- Job: close the rear of a servomotor over its encoder and carry the signal socket.
- Datum: the housing's rear face, z rearward, y up from the shaft axis.
- Housing: O-ring 72 × 1.5 in a face groove, radius 35.7 to 38.1; four M3 threads on an 83.5 circle at 30° + 90°. Four M3 cap heads, 3 high, stand on the same face and circle at 60° + 90°; they are tightened before the cover goes on, and need room.
- Inside: carrier 66 across up to z 3.5; shield 48.2 across up to z 14; leads round it out to radius 33.
- Socket: base 13.6 × 22.5, seat 41.3 above the axis, centred at z 9.9 and 12.75 to the side; gasket round an 8.6 × 11.2 opening; four 2 × 8 tapping screws at 9 × 17.7, outside the gasket.
- IP67, coolant splash, about 100 °C inside.
- End no further back than z 34.
- Quantity: 30 000 a year.

The cover combines a cup, a rim and a socket tower, so I mould it in one piece from PBT-GF30, gated in the middle of the cup. The main wall is 2 mm with 1° of draft, and the cover ends at z 16.8. One slide, pulled upward, forms the tower's top, the way for the harness and the screw holes.

The socket's screws lie outside its gasket, so their pilot holes are blind, 6.6 mm deep. A small gusset inside keeps the wall closed under the hole nearest the cup.

Plastic creeps under a screw head and would let the O-ring relax. The 6.3 mm rim therefore has 4.4 mm holes for metal sleeves of the same length, which carry the clamping load. Notches in the rim leave the four housing screws free. The tower lies over the one at 60°, 0.2 mm above its head, so that screw can be reached only with the cover off. A step hollows the rim from below, and small cores thin its remaining thick places.

CAD program (build123d, mm):

```python
"""Encoder cover."""

from math import atan2, cos, degrees, hypot, radians, sin, tan
from build123d import *

lobe_r = 3.3
root_r = 4
rear_at = 125.3
end_at = 142.1
screw_pcd = 83.5
cover_screw_angle = 30
cover_at = rear_at
cover_frame, cover_relief_r, cover_lobe, notch = 79, 39.2, 24.4, (32.8, 17.5)
rim_t, cup_d, cover_wall, cover_draft, cover_blend, tower_blend = 6.3, 70.6, 2, 1, 0.8, 1.2
cover_mouth_r, rim_core, rim_core_d = 35, (37, 14.8), 2.2
sleeve_hole = 4.4
tower_y, tower_w, tower_at, tower_top = 12.75, 22.9, 128.5, 41.3
signal_at = 135.2
signal_screws = (9, 17.7)
tower_window, tower_window_r, tower_pilot_l = (8.6, 11.2), 2, 6.6
gusset_h, gusset_arc = 3, 10
gate_dimple, gate_pip = 3.2, 1.8
BASE = (Align.CENTER, Align.CENTER, Align.MIN)
TOP = (Align.CENTER, Align.CENTER, Align.MAX)


def slope(angle):
    return tan(radians(angle))


def polar(r, angle):
    return r * cos(radians(angle)), r * sin(radians(angle))


def ring_of(pcd, count, start):
    return [polar(pcd / 2, start + k * 360 / count) for k in range(count)]


def corners_of(size):
    return [(i * size[0] / 2, j * size[1] / 2) for i in (-1, 1) for j in (-1, 1)]


def outline(points, plane=Plane.XY):
    """A closed sketch through (x, y) or (x, y, corner radius)."""
    with BuildSketch(plane) as sketch:
        Polygon(*[p[:2] for p in points], align=None)
        for radius in {p[2] for p in points if len(p) > 2}:
            spots = [Vector(p[:2]) for p in points if p[2:] == (radius,)]
            fillet([v for v in sketch.vertices() if any((Vector(v) - s).length < 1e-4 for s in spots)], radius)
    return sketch.sketch


def section(points):
    """A half section through (radius, z), to revolve about z."""
    return outline(points, Plane.XZ)


def cover_outline():
    """The body's outline with a notch for each housing screw."""
    with BuildSketch() as sketch:
        Circle(cover_relief_r)
        with PolarLocations(0, 4):
            with Locations((0, cover_lobe)):
                Rectangle(cover_frame / 2, cover_lobe + notch[1] + 2, align=(Align.MIN, Align.MAX))
        with PolarLocations(0, 4):
            with Locations((notch[0], -notch[1])):
                RectangleRounded(15, 9, lobe_r, align=(Align.MIN, Align.MAX), mode=Mode.SUBTRACT)
        for r, radius in ((hypot(cover_frame / 2, cover_lobe), lobe_r), (hypot(cover_frame / 2, notch[1]), 3)):
            fillet([v for v in sketch.vertices() if abs(hypot(v.X, v.Y) - r) < 0.01], radius)
        on_relief = [v for v in sketch.vertices() if abs(hypot(v.X, v.Y) - cover_relief_r) < 0.001]
        roots = [v for v in on_relief if abs(min(abs(v.X), abs(v.Y)) - cover_lobe) < 0.01]
        edges = [v for v in on_relief if abs(max(abs(v.X), abs(v.Y)) - notch[0]) < 0.01]
        fillet(roots, root_r)
        fillet([v for v in sketch.vertices() if any((Vector(v) - Vector(e)).length < 0.001 for e in edges)], 2)
    return sketch.sketch


def on_top(z, across, height):
    """A plane on top of a housing: x along the motor, y toward the far side, z up."""
    return Plane((across, height, z), x_dir=(0, 0, 1), z_dir=(0, 1, 0))


cover_l, tower_z = end_at - cover_at, tower_at - cover_at
tower_plane = on_top(signal_at - cover_at, tower_y, tower_top)


def cover_skin():
    """Rim, cup and socket tower, as one solid with its origin on the brake housing."""
    with BuildPart() as cup:
        with BuildSketch(Plane.XY.offset(tower_z)) as plan:
            Circle(cup_d / 2)
            with Locations((tower_y, 0)):
                Rectangle(tower_w, tower_top + 1, align=(Align.CENTER, Align.MIN))
            fillet([v for v in plan.vertices() if 1 < v.Y < tower_top], tower_blend)
        extrude(amount=cover_l - tower_z)
        draft([f for f in cup.faces() if abs(f.normal_at().Z) < 0.1], Plane.XY.offset(tower_z), cover_draft)
        fillet(cup.edges().group_by(Axis.Z)[-1], cover_blend)
        split(bisect_by=tower_plane, keep=Keep.BOTTOM)
    with BuildPart() as skin:
        extrude(cover_outline(), rim_t)
        draft([f for f in skin.faces() if abs(f.normal_at().Z) < 0.1], Plane.XY, cover_draft)
        fillet(skin.edges().group_by(Axis.Z)[-1], 0.4)
        add(cup.part)
        fillet([e for e in skin.edges().filter_by(GeomType.CIRCLE) if abs((e @ 0.5).Z - rim_t) < 0.01 and abs(e.radius - cup_d / 2) < 0.2], cover_blend)
    return skin.part


def cover_room():
    """The cup's inside, with a step that hollows the rim."""
    inner, step, deep = cup_d / 2 - cover_wall, rim_t - cover_wall, cover_l - cover_wall
    pilot_angle = degrees(atan2(tower_top - tower_pilot_l, tower_y - signal_screws[1] / 2))
    with BuildPart() as room:
        revolve(section([(0, 0), (cover_mouth_r + 0.1, 0), (cover_mouth_r, step, 0.5), (inner, step), (inner - (deep - step) * slope(cover_draft), deep, 0.8), (0, deep)]), Axis.Z)
        # A gusset in the step keeps a watertight wall under the socket's nearest screw
        gusset = [(inner, step), (cover_mouth_r + 0.1, step - gusset_h), (cover_mouth_r + 0.1, step)]
        revolve(outline(gusset, Plane.XZ.rotated((0, 0, pilot_angle - gusset_arc / 2))), Axis.Z, gusset_arc, mode=Mode.SUBTRACT)
    return room.part


def tower_opening():
    with BuildSketch() as opening:
        RectangleRounded(*tower_window, tower_window_r)
    return opening.sketch


def tower_shaft():
    """The way for the harness down the tower, and the blind pilot holes of the socket's screws."""
    with BuildPart() as way:
        extrude(tower_plane * tower_opening(), -19, taper=0.7)
        with Locations(tower_plane), Locations(*corners_of(signal_screws)):
            Cone(0.8, 0.9, tower_pilot_l, align=TOP)
    return way.part


def cover_holes():
    """Holes for the four sleeves, and cores in the rim's thick places."""
    with BuildPart() as holes:
        with Locations(*ring_of(screw_pcd, 4, cover_screw_angle)):
            Cone(sleeve_hole / 2 + 0.06, sleeve_hole / 2, rim_t, align=BASE)
        with PolarLocations(0, 4), Locations(rim_core, (rim_core[0], -rim_core[1])):
            Cone(rim_core_d / 2, rim_core_d / 2 - 0.1, rim_t - cover_wall, align=BASE)
    return holes.part


with BuildPart() as cover:
    add(cover_skin())
    for hollow in (cover_room(), tower_shaft(), cover_holes()):
        add(hollow, mode=Mode.SUBTRACT)
    # Dimple round the gate's pip
    revolve(section([(gate_pip / 2, cover_l), (gate_pip / 2 + 0.1, cover_l - 0.4), (gate_dimple / 2 - 0.3, cover_l - 0.4), (gate_dimple / 2, cover_l)]), Axis.Z, mode=Mode.SUBTRACT)

result = cover.part
```
